This part closes a benchtop robot's base from below and lets in its cooling air. Datum: bench level, middle of the footprint, y to the rear.

It fits inside a housing 421.2 mm wide, behind a front wall whose inner face is at y -205.1, and may run back to y 250. It lies against two frame bars at z 18.9, x 194 to 210 on either side. They have M4 threads at x ±202, y -192, -60, 80 and 212, and M5 threads for the rubber feet at x ±201.5, y -168 and 187. Should the loaded robot rock on two feet, each bears 245 N. A tray of electronics slides on the upper face from y 4 to the rear. A 60 mm fan in the rear wall, with 2,100 mm² of open ring, draws the air across it. A self-clinching M4 earth stud, which takes a 4 mm hole, goes at x 130, y -20. Yearly need: 400.

A flat plate does the job, because the feet sit right under the frame bars. Their screws pass through 5.5 mm holes into the bars, so the 245 N only squeezes the sheet and never bends it. I use 1.9 mm DC01, laser-cut and powder coated, with the earth stud's seat masked.

The plate is 420.6 mm wide, which leaves 0.3 mm to the housing on each side and at the front wall. Eight 4.5 mm holes take the screws into the bars.

Air comes in through 21 slots of 5 x 60 mm, centred at y -120. There they lie ahead of the tray, so the air has to cross the boards on its way to the fan. Together they open 21 x 295 = 6,200 mm², about three times the fan's ring, so they hardly throttle it.

The model, in build123d:

```python
"""Bottom plate."""

from collections import namedtuple
from functools import cache
from build123d import *

UP = (0, 0, 1)
DOWN = (0, 0, -1)
RIGHT = (1, 0, 0)
BACK = (0, 1, 0)
SIDES = (-1, 1)
PITCH = {3: 0.5, 4: 0.7, 5: 0.8, 6: 1.0}
CLEARANCE = {3: 3.4, 4: 4.5, 5: 5.5, 6: 6.6}
COUNTERBORE = {3: 6.2, 4: 7.8, 5: 9.5, 6: 11}
DRILL_POINT = 0.3  # of the diameter
LEAD_IN = 0.3
Bore = namedtuple("Bore", "kind d depth blind head sink", defaults=(False, 0, 0))
Opening = namedtuple("Opening", "u v w h r")


def plain(d, depth):
    return Bore("drill", d, depth)


def clear(m, depth, sink=0):
    """A clearance hole for a metric screw, counterbored sink deep."""
    return Bore("drill", CLEARANCE[m], depth, False, COUNTERBORE[m] if sink else 0, sink)


def pilot(bore):
    """Diameter and depth of the drill that goes before a tap or reamer."""
    if bore.kind == "tap":
        return round(bore.d - PITCH[bore.d], 1), bore.depth + 2 * PITCH[bore.d]
    return round(bore.d - 0.2, 1), bore.depth + 0.5


def between(u0, u1, v0, v1, r):
    return Opening((u0 + u1) / 2, (v0 + v1) / 2, u1 - u0, v1 - v0, r)


def moved(points, way, by):
    return [tuple(a + by * b for a, b in zip(p, way)) for p in points]


def spots(points, facing, lift=0):
    """Places on a face that looks along facing, lift above it."""
    return [Plane(p, z_dir=facing).location for p in moved(points, facing, lift)]


BASE_W = 425
BASE_FRONT = -207
BASE_BACK = 250
BASE_UNDER = 17
SHELL_T = 1.9
INNER_W = BASE_W - 2 * SHELL_T
FLOOR_TOP = BASE_UNDER + SHELL_T
PANEL_GAP = 0.3
FEET = [(s * 201.5, y, BASE_UNDER) for s in SIDES for y in (-168, 187)]
FRAME_W = 420  # the shell clears it by 0.6 a side
SIDE_T = 16
SIDE_X = (FRAME_W - SIDE_T) / 2
FLOOR_SCREWS = [(s * SIDE_X, y, BASE_UNDER) for s in SIDES for y in (-192, -60, 80, 212)]
FLOOR_VENTS = [Opening(k * 14, -120, 5, 60, 2.5) for k in range(-10, 11)]
FLOOR_STUD = (130, -20, BASE_UNDER)
FLOOR_HOLES = [(FLOOR_SCREWS, DOWN, clear(4, SHELL_T)), (FEET, DOWN, clear(5, SHELL_T)), ([FLOOR_STUD], DOWN, plain(4, SHELL_T))]


def prism(sketch, axis, start, end, mode=Mode.ADD):
    """Extrudes a sketch along x (drawn in y, z), along y (in x, z) or along z (in x, y)."""
    plane, way = {"x": (Plane.YZ.offset(start), RIGHT), "y": (Plane.XZ.offset(-start), BACK), "z": (Plane.XY.offset(start), UP)}[axis]
    extrude(plane * sketch, amount=end - start, dir=way, mode=mode)


def outline(*corners):
    with BuildSketch() as sketch:
        Polygon(*corners, align=None)
    return sketch.sketch


def turned(*profile, mode=Mode.ADD):
    """Revolves corners (radius, z) about z."""
    revolve(Plane.XZ * outline(*profile), axis=Axis.Z, mode=mode)


def shapes(*openings):
    """Circles, slots and rounded rectangles."""
    with BuildSketch() as sketch:
        for u, v, w, h, r in openings:
            with Locations((u, v)):
                if w == h == 2 * r:
                    Circle(r)
                elif min(w, h) == 2 * r:
                    SlotOverall(max(w, h), 2 * r, rotation=0 if w > h else 90)
                else:
                    RectangleRounded(w, h, r)
    return sketch.sketch


@cache
def cutter(bore):
    """The room of one hole, from z = 0 down."""
    r, bottom = bore.d / 2, -bore.depth
    if bore.sink:
        mouth = [(bore.head / 2, 0), (bore.head / 2, -bore.sink), (r, -bore.sink)]
    elif bore.head:
        mouth = [(bore.head / 2, 0), (r, r - bore.head / 2)]
    else:
        mouth = [(r + LEAD_IN, 0), (r, -LEAD_IN)] if bore.kind == "ream" else [(r, 0)]
    floor = [(0, bottom)]
    if bore.blind:
        d, depth = pilot(bore)
        floor = [(d / 2, bottom), (d / 2, -depth), (0, -depth - DRILL_POINT * d)]
    with BuildPart() as room:
        turned((0, 0), *mouth, (r, bottom), *floor)
    return room.part


def drill(table):
    """Cuts a hole table: rows of points, the way their face looks, and the bore."""
    for points, facing, bore in table:
        room = cutter(bore)
        with Locations(*spots(points, facing)):
            add(room, mode=Mode.SUBTRACT)


half = INNER_W / 2 - PANEL_GAP
with BuildPart() as plate:
    prism(shapes(between(-half, half, BASE_FRONT + SHELL_T + PANEL_GAP, BASE_BACK, 2)), "z", BASE_UNDER, FLOOR_TOP)
    prism(shapes(*FLOOR_VENTS), "z", BASE_UNDER, FLOOR_TOP, Mode.SUBTRACT)
    drill(FLOOR_HOLES)

result = plate.part
```
